- Guides two sprung pins that lock the tilt of a floor scrubber's handle. It lies across the handle, and the pins come out of its ends.
- Datum: the middle of its length.
- Handle: a hollow plastic body with outer side faces at ±108 mm and a 16.2 mm hole in each.
- Fixed steel plates begin at ±119 mm; the tube must pass between them as the handle tilts.
- Pins: 11 mm across, pushed apart by a spring of 10 mm outside diameter.
- Each pin has an M5 thumb screw standing out of its side, 32 mm from the middle when locked. The operator squeezes the two screws together, and each moves 6 mm inwards.
- Each pin passes about 82 N sideways into the tube's end.
- 2,000 a year.

Pins, spring and thumb screws all work on one line, so a single straight tube can guide them. It is mild steel, 16 mm outside and 11.4 mm inside, sawn to length and zinc plated. The pins have 0.4 mm of play and the handle's holes 0.2 mm.

The length is 236 mm. Its ends stand 10 mm outside the handle and 1 mm short of each fixed plate, so the pins are supported almost up to the plates and the handle can still tilt.

Two slots are milled through one wall, 6 mm wide and 12 mm long, from 23 to 35 mm each side of the middle. The 5 mm thumb screws cover 23.5 to 34.5 mm over their travel, so they run free. The slots' outer ends also stop the spring from pushing the pins out when the handle is off the machine.

The model, in OpenSCAD:

```openscad
// Lock tube.

$fn = 96;

LOCK_TUBE = [16, 11.4, 236];  // outer diameter, inner diameter, length
THUMB_Y = 32;
LOCK_SLOT = 6;

eps = 0.01;

module ring(outer, inner, length) {
    difference() {
        cylinder(d = outer, h = length);
        translate([0, 0, -eps])
            cylinder(d = inner, h = length + 2 * eps);
    }
}

// Upright slot, length over its round ends
module slot(length, width) {
    hull()
        for (y = [-1, 1])
            translate([0, y * (length - width) / 2])
                circle(d = width);
}

module slots() {
    rotate([90, 0, 90])
        linear_extrude(height = 10)
            for (side = [-1, 1])
                translate([0, side * (THUMB_Y - LOCK_SLOT / 2)])
                    slot(LOCK_SLOT + 6, 6);
}

difference() {
    translate([0, 0, -LOCK_TUBE[2] / 2])
        ring(LOCK_TUBE[0], LOCK_TUBE[1], LOCK_TUBE[2]);
    slots();
}
```
